- Turns the moving contacts of a three-pole 10 kV switch under oil, and insulates the poles from each other and from the earthed steel drive.
- Datum: the end face of the steel hub that drives it. The hub takes the shaft to a depth of 30 mm, and a 5 mm cross pin holds it 15 mm deep.
- The poles' contact blades sit 54.5, 114.5 and 174.5 mm beyond the hub's end. Hub and blades are cut to suit the shaft's section, and blades must slide along it.
- Between them, loose sleeves, spacers and springs fill the length; their round bores are 23 mm or more. The stack ends 250 mm from the hub, where a second 5 mm cross pin must hold it against about 100 N of spring force.
- Torque: 10.4 N m, applied as a snap.
- Number: 600 a year.

It has to be an insulator that takes torque, so I use pultruded glass-fibre bar, sawn to length and cross-drilled.

A square section drives the hub and all the blades without keys, and lets the blades slide to follow their contacts. The sleeves' bore sets its size: a 16 mm square is 22.6 mm across the corners and just passes through 23 mm. The torque gives 10,400 / (0.208 × 16³) = 12 MPa of shear. A 12 mm square would see 29 MPa, about what such bar stands between its fibres.

The shaft is 292 mm long: 30 mm in the hub, 250 mm for the stack and 12 mm beyond. One 5 mm hole lies 15 mm inside the hub. The other is centred 252.5 mm out, so that its pin lies right against the stack's end. Beyond that hole 7 mm of bar remain, plenty for 100 N.

The part in FreeCAD (millimetres):

```python
"""Rotor shaft."""

import FreeCAD as App
import Part
from FreeCAD import Vector

SQUARE = 16
DECK_PITCH = 60
END_BUSH_L = 70
HUB_PIN = 15
SHAFT_IN_HUB = 30
ROTOR_STACK = 3 * DECK_PITCH + END_BUSH_L

end = -ROTOR_STACK - 12
pins = [-ROTOR_STACK - 2.5]

shaft = Part.makeBox(SQUARE, SQUARE, SHAFT_IN_HUB - end, Vector(-SQUARE / 2, -SQUARE / 2, end))
for z in (HUB_PIN, *pins):
    shaft = shaft.cut(Part.makeCylinder(5 / 2, 2 * SQUARE, Vector(0, -SQUARE, z), Vector(0, 1, 0)))

result = shaft
Part.show(result)
```
